- Stiffens the foot of a steel portal column against rocking fore and aft. A cutting robot hangs from the portal.
- Datum: the line where the column's face meets the top of its foot plate.
- Column: 250 mm square tube, corners R16, 2,330 mm tall. Two of these parts stand on its front face and two on its rear, 100 mm either side of the face's centreline.
- Foot plate: 20 mm thick; it reaches 225 mm out from the face. Its M20 anchors stand 195 mm out and 200 mm either side of the centreline.
- A fillet weld runs round the column's foot.
- Load: up to 4 kN, up or down, at the anchor line, 195 mm out from the face, reversing.
- Indoors, in metal dust.
- 1,600 a year.

The anchors pull on the foot plate well outside the column, so the part has to hold that plate straight out to them. A triangle of S235 plate does it and welds readily to both neighbours.

- Length 215 mm: past the anchor line at 195, and 10 mm short of the plate's edge, which leaves room to weld round the tip.
- Height 470 mm: stress at the column is 4,000 × 195 / (15 × 458² / 6) ≈ 1.5 MPa, so strength doesn't set the size.
- Thickness 15 mm: centred at 100 it covers 92.5 to 107.5 mm, still on the tube's flat, which ends at 109.
- Heel cut off by 12 mm, to pass over the weld round the column.
- Tips left 12 mm blunt, because a sharp point would burn away in welding.

The outline is thermally cut, and its edges are ground 0.5 mm on both faces so that paint holds there.

The model, in CadQuery:

```python
"""Foot gusset, drawn lying flat: from the datum line, x runs out from the column's face and y up it; z is the thickness."""

import cadquery as cq

EDGE_BREAK = 0.5  # ground on the cut outline, on both faces

GUSSET = (215, 470)
GUSSET_T = 15


def rib(size, thickness, land, snipe=0):
    """A triangle with blunt tips; its heel is sniped for the weld."""
    heel = snipe or land
    return (
        cq.Workplane("XY")
        .polyline([(heel, 0), (size[0], 0), (size[0], land), (land, size[1]), (0, size[1]), (0, heel)])
        .close()
        .extrude(thickness)
    )


plate = rib(GUSSET, GUSSET_T, 12)

result = plate.faces("<Z or >Z").edges().chamfer(EDGE_BREAK)
```
